We need a ring-shaped housing round the resolver at the back of a servo motor, open at both ends so that a plug inside can be reached. Measure from its front face.

In front, the motor's end shield has a pilot of 138.9, 4 high, and M5 threads at (-32, 70) and its quarter turns. Behind comes a cover with the same pilot, whose M5 screws arrive at (32, 70) and its quarter turns. Both joints have flat gaskets. A feedback connector screws in from the top with an M20 x 1.5 thread 6 long, at x = 17, station 21.7, seated 78 above the axis on a 28 mm face.

The resolver and its screw reach to station 29. Leads loop out behind them. Outside, a 16 mm bar must pass along (±76, ±76), and screw wells 14.5 wide at (86, 56) and quarter turns stay open. Splash water and dust. We make 5000 a year.

The outside is set by what must pass it. A square of 155 stays clear of the screw wells, and a shallow vee in each corner lets the bar through.

It is die cast in A380, parted at station 26, with draft both ways. Both ends are then faced and bored to 139 for the pilots, 4 deep. The gasket holds the faces apart, so the pilots never bottom and the screws press the gasket.

The length is 39, which covers the resolver and leaves room for the lead loop. The front screws have their heads in pockets 7.5 deep that open to the corners, under the cover's gasket plane. The cover's screws get threads 11 deep in the other four bosses.

Between bosses the inside is relieved to a wall of about 6. At the connector that leaves nearly 7 of thread for its 6, and a small pad gives its O-ring a flat, spot-faced seat.

The model, in CadQuery:

```python
"""Feedback housing."""

from math import acos, asin, atan2, cos, degrees, dist, hypot, radians, sin, tan
import cadquery as cq

FRONT_LEN, REAR_LEN = 46, 62
SHEET_T, SHEETS = 0.5, 106
STACK = SHEET_T * SHEETS  # the motor's steel sheets; REAR_AT, HOUSING_AT and SIGNAL_AT count from the motor's flange face
REAR_AT = FRONT_LEN + STACK
DRAFT, CORE_DRAFT, RIB_DRAFT = 1, 1.5, 3
WALL = 5
STOCK = 0.6  # on faces that are machined
LEAD_IN = 0.5
PAD_H = 1
TAIL_HALF, TAIL_VEE, TAIL_FLANK, TAIL_R = 77.5, 52, 30, 9
HOUSING_LEN, HOUSING_PARTING, HOUSING_STEP = 39, 26, 0.4
POCKET_DEPTH, POCKET_R = 7.5, 5
TAIL_BORE = 136
RELIEF_W = 50
PILOT_D = 139
PILOT_H = 4
SCALLOP_AT, SCALLOP_R = (38, 58), 4.2
LIGHTENER_D = 8
GASKET_GAP = 0.8
HOUSING_SCREW_AT, COVER_SCREW_AT = (-32, 70), (32, 70)
SCREW_D, SCREW_HOLE, SCREW_TAP_DEPTH, SCREW_DRILL_DEPTH = 5, 5.5, 11, 13
PILOT_DEPTH = PILOT_H  # the pilots never bottom: four screws at 3 Nm press a gasket of any thickness with 3 MPa
HOUSING_AT = REAR_AT + REAR_LEN + GASKET_GAP
SIGNAL_X = 17
SIGNAL_AT = 183.5
SIGNAL_SEAT = TAIL_HALF + 0.5
SEAT_D = 28
PORT_DEPTH = 15
BASE_THREAD = 20
TAP_DRILL = {3: 2.5, 4: 3.3, 5: 4.2, 8: 6.8, 12: 10.2}
DRILL_POINT = 140


def slope(angle):
    return tan(radians(angle))


def polar(radius, angle):
    return radius * cos(radians(angle)), radius * sin(radians(angle))


def pinwheel(*corners):
    """The points of one quadrant, repeated at every quarter turn."""
    return [(x * c - y * s, x * s + y * c, *rest) for c, s in ((1, 0), (0, 1), (-1, 0), (0, -1)) for x, y, *rest in corners]


def quadrant(half, middle):
    """Arcs (x, y, radius, start angle, end angle) up to the diagonal, the arc across it, and their mirror images."""
    return [*half, middle, *((y, x, r, 90 - end, 90 - start) for x, y, r, start, end in reversed(half))]


def outline(arcs, inset, z):
    """The arcs of one quadrant at every quarter turn, joined by lines; clockwise arcs are hollow corners."""
    points = []
    for x, y, radius, start, end in arcs:
        r = radius - inset if end > start else radius + inset
        for angle in (start, (start + end) / 2, end):
            dx, dy = polar(r, angle)
            points.append((x + dx, y + dy, z))
    points = pinwheel(*points)
    edges = []
    for i in range(0, len(points), 3):
        if dist(points[i - 1], points[i]) > 1e-6:
            edges.append(cq.Edge.makeLine(cq.Vector(*points[i - 1]), cq.Vector(*points[i])))
        edges.append(cq.Edge.makeThreePointArc(*(cq.Vector(*p) for p in points[i:i + 3])))
    return cq.Wire.assembleEdges(edges)


def drafted(arcs, z, height, angle, inset=0):
    """A solid along z that narrows by a draft angle away from its outline."""
    far = inset + abs(height) * slope(angle)
    solid = cq.Solid.makeLoft([outline(arcs, inset, z), outline(arcs, far, z + height)], True)
    return cq.Workplane(obj=solid)


def level(z):
    return cq.Workplane("XY", origin=(0, 0, z))


def cores(diameter, places, z, height):
    return level(z).pushPoints(places).circle(diameter / 2).extrude(height, taper=CORE_DRAFT)


def half_section(corners):
    """A solid of (radius, z) corners, revolved about z."""
    return cq.Workplane("XZ").polyline(corners).close().revolve(360, (0, 0), (0, 1))


def blind_hole(diameter, depth, drill, drill_depth):
    """A tapped hole that goes down from z = 0, and ends in the point of its drill."""
    point = drill / 2 / slope(DRILL_POINT / 2)
    return half_section([
        (0, 0), (diameter / 2, 0), (diameter / 2, -depth),
        (drill / 2, -depth), (drill / 2, -drill_depth), (0, -drill_depth - point),
    ])


def seat(diameter, mouth, floor):
    """A bore from its mouth to its floor, with a lead-in."""
    r, lead = diameter / 2, LEAD_IN if floor > mouth else -LEAD_IN
    return half_section([(0, mouth), (r + LEAD_IN, mouth), (r, mouth + lead), (r, floor), (0, floor)])


def tail_arcs():
    """Housing and cover: a square with a shallow vee in each corner, clear of the tie screws."""
    edge = TAIL_VEE - (TAIL_HALF - TAIL_VEE) * slope(TAIL_FLANK)
    turn = 90 - TAIL_FLANK
    vee = TAIL_VEE + TAIL_R / sum(polar(1, TAIL_FLANK))
    return quadrant(
        [(TAIL_HALF - TAIL_R, edge - TAIL_R * slope(turn / 2), TAIL_R, 0, turn)],
        (vee, vee, TAIL_R, 180 + turn, 180 + TAIL_FLANK),
    )


def room_arcs():
    """The inside of housing and cover, relieved between the screw bosses for an even wall."""
    r, bore = 2.5, TAIL_BORE / 2
    wide, side = TAIL_HALF - WALL - 1, RELIEF_W / 2
    ring = bore + r  # the hollow corners have their centres on this radius
    relief = degrees(asin((side + r) / ring))
    # the scallop nearer to the x axis
    y, x = SCALLOP_AT
    away, middle = hypot(x, y), degrees(atan2(y, x))
    spread = degrees(acos((away**2 + ring**2 - (SCALLOP_R + r)**2) / (2 * away * ring)))
    before, after = middle - spread, middle + spread
    fx, fy = polar(ring, before)
    toward = degrees(atan2(y - fy, x - fx))
    return quadrant(
        [
            (wide - r, side - r, r, 0, 90),
            (*polar(ring, relief), r, 270, 180 + relief),
            (0, 0, bore, relief, before),
            (fx, fy, r, 180 + before, toward),
            (x, y, SCALLOP_R, toward - 180, 2 * middle - toward + 180),
            (*polar(ring, after), r, 2 * middle - toward + 360, 180 + after),
        ],
        (0, 0, bore, after, 90 - after),
    )


HOUSING_SCREWS, COVER_SCREWS = pinwheel(HOUSING_SCREW_AT), pinwheel(COVER_SCREW_AT)


def feedback_housing_casting():
    front, rear = HOUSING_PARTING + STOCK, HOUSING_LEN - HOUSING_PARTING + STOCK
    casting = drafted(tail_arcs(), HOUSING_PARTING, rear, DRAFT)
    casting = casting.union(drafted(tail_arcs(), HOUSING_PARTING, -front, DRAFT, HOUSING_STEP))
    # pad under the signal connector
    pad = cq.Sketch().rect(SEAT_D + 3 * PAD_H, WALL).vertices().fillet(PAD_H).reset()
    pad_plane = cq.Workplane("XY", origin=(SIGNAL_X, TAIL_HALF + PAD_H - WALL / 2, HOUSING_PARTING))
    casting = casting.union(pad_plane.placeSketch(pad).extrude(rear, taper=DRAFT))
    casting = casting.union(pad_plane.placeSketch(pad).extrude(-front, taper=DRAFT))
    casting = casting.cut(drafted(room_arcs(), -STOCK, front, DRAFT))
    casting = casting.cut(drafted(room_arcs(), HOUSING_LEN + STOCK, -rear, DRAFT))
    # pockets for the screw heads, open to the corners
    size = 6 * POCKET_R
    pocket = cq.Sketch().rect(size, size).vertices().fillet(POCKET_R).reset()
    pocket_at = (HOUSING_SCREW_AT[0] + POCKET_R - size / 2, HOUSING_SCREW_AT[1] - POCKET_R + size / 2)
    for x, y in pinwheel(pocket_at):
        casting = casting.cut(
            cq.Workplane("XY", origin=(x, y, HOUSING_LEN + STOCK))
            .placeSketch(pocket)
            .extrude(-(POCKET_DEPTH + STOCK), taper=RIB_DRAFT)
        )
    # cored screw holes; leads for the tapped holes, and cores under them
    return (
        casting
        .cut(cores(LIGHTENER_D, HOUSING_SCREWS, -STOCK, front))
        .cut(cores(SCREW_HOLE + 0.4, HOUSING_SCREWS, HOUSING_LEN - POCKET_DEPTH, POCKET_DEPTH + STOCK - rear))
        .cut(cores(LIGHTENER_D, COVER_SCREWS, -STOCK, HOUSING_LEN - SCREW_DRILL_DEPTH - 2.5))
        .cut(cores(TAP_DRILL[SCREW_D] - 0.2, COVER_SCREWS, HOUSING_LEN + STOCK, -SCREW_DRILL_DEPTH))
    )


housing = (
    feedback_housing_casting()
    .intersect(cq.Workplane("XY").box(4 * TAIL_HALF, 4 * TAIL_HALF, HOUSING_LEN, centered=(True, True, False)))
    .cut(seat(PILOT_D, 0, PILOT_DEPTH))
    .cut(seat(PILOT_D, HOUSING_LEN, HOUSING_LEN - PILOT_DEPTH))
)
screw_hole = blind_hole(SCREW_D, SCREW_TAP_DEPTH, TAP_DRILL[SCREW_D], SCREW_DRILL_DEPTH)
for x, y in COVER_SCREWS:
    housing = housing.cut(screw_hole.translate((x, y, HOUSING_LEN)))

# The spot face and the tapped hole of a connector.
port = cq.Workplane("XZ", origin=(SIGNAL_X, SIGNAL_SEAT, SIGNAL_AT - HOUSING_AT))
housing = housing.cut(port.circle(SEAT_D / 2).extrude(-WALL))
housing = housing.cut(port.circle(BASE_THREAD / 2).extrude(PORT_DEPTH))

result = housing
```
